A lead screw raises a sprung carriage through this piece. It must push the carriage up but never pull it down. The datum is the upright screw's axis and the nut's lower face.

- Takes a plain cylindrical bronze nut, 28 mm across and 38 long, for a 16 mm screw. The nut must not turn or lift out.
- Two coil springs, 42 mm outside, stand 62 mm either side of the axis, 48 mm above the datum. Inside each is a rubber buffer on an M8 x 20 stud.
- A fixed steel face lies 35 mm behind the axis. A plastic pad, 80 x 20 x 15, runs on it with 0.5 mm of play and stops rotation. Its two M6 screws are 56 mm apart, centred 24 mm up, and reach 12 mm in.
- The carriage plate is 37 mm in front of the axis.
- The screw can push with 5,000 N at most, with a torque of about 8 N m.
- Dry, indoors; 30 a year.

The push has to go from one nut in the middle to two springs at the sides, so the piece is a short, thick yoke: 172 x 50 x 48 mm, milled from 6061. It is just large enough for the 42 mm springs to stand fully on it, and it leaves 12 mm to the carriage plate.

The nut enters from below and stops under a 10 mm shoulder with a 20 mm hole for the screw. The load presses the shoulder onto the nut: 5,000 N on about 300 mm² is 17 MPa. A set screw from the front only keeps the nut from turning or dropping.

With 2,500 N at 62 mm the middle sees 155 N m. Beside the bore that makes about 25 MPa.

A pocket 5.5 mm deep in the back holds the pad at 34.5 mm from the axis. At its edge, 40 mm out, 8 N m is only 200 N. The springs merely stand on top, so the yoke can't pull.

The model, in CadQuery:

```python
"""Lift nut block. A yoke under the float springs: it can raise the carriage, but never pull it down."""

import cadquery as cq

PITCH = {3: 0.5, 4: 0.7, 5: 0.8, 6: 1, 8: 1.25, 10: 1.5, 12: 1.75, 16: 2}
LEAD_IN = 0.5
SCREW_H = 35
NUT = (28, 38)
LIFT_NUT_Z = (1325, 1373)
FLOAT_X = 62
YOKE_HALF = (86, 25)
SLIDE_PAD = (80, 20, 15)


def both(value):
    return -value, value


def tap(mouths, d, reach):
    """Tapped holes for screws: blind with the tap drill's run-out."""
    thread = mouths.circle(d / 2).extrude(reach + 2 * PITCH[d])
    core = mouths.circle(round(d - PITCH[d] + 0.01, 1) / 2).extrude(reach + 4 * PITCH[d])
    return thread.union(core)


def span(pair):
    return pair[1] - pair[0]


(x, y), notch, floor = YOKE_HALF, SLIDE_PAD[0] / 2 + 5, SCREW_H - SLIDE_PAD[2] - 0.5
height = span(LIFT_NUT_Z)
half = [(x, -y), (x, y), (notch + 8, y), (notch, floor)]

housing = (
    cq.Workplane("XY")
    .polyline(half + [(-a, b) for a, b in half[::-1]])
    .close()
    .extrude(height)
)
for corner_x, radius in ((x, 10), (notch + 8, 3), (notch, 11)):
    housing = (
        housing.edges("|Z")
        .filter(lambda e: abs(abs(e.Center().x) - corner_x) < 0.01)
        .fillet(radius)
    )

# A bored seat for the nut with its lead-in
housing = housing.cut(cq.Workplane("XY").circle(NUT[0] / 2).extrude(NUT[1]))
housing = housing.faces("<Z").edges(cq.selectors.RadiusNthSelector(-1)).chamfer(LEAD_IN)
housing = housing.cut(cq.Workplane("XY").circle(20 / 2).extrude(height))

# The nut lock bears on the middle of a cylindrical nut
nut_lock = (
    cq.Workplane("XZ", origin=(0, -(NUT[0] / 2 + 12), NUT[1] / 2))
    .circle(6 / 2)
    .extrude(-14.5)
)

slide_pad_screws = tap(
    cq.Workplane("XZ", origin=(0, floor, height / 2)).pushPoints([(a, 0) for a in both(28)]),
    6,
    25 - (SLIDE_PAD[2] - 2),
)

buffer_studs = tap(
    cq.Workplane(cq.Plane((0, 0, height), (1, 0, 0), (0, 0, -1))).pushPoints([(a, 0) for a in both(FLOAT_X)]),
    8,
    20,
)

result = housing.cut(nut_lock).cut(slide_pad_screws).cut(buffer_studs)
```
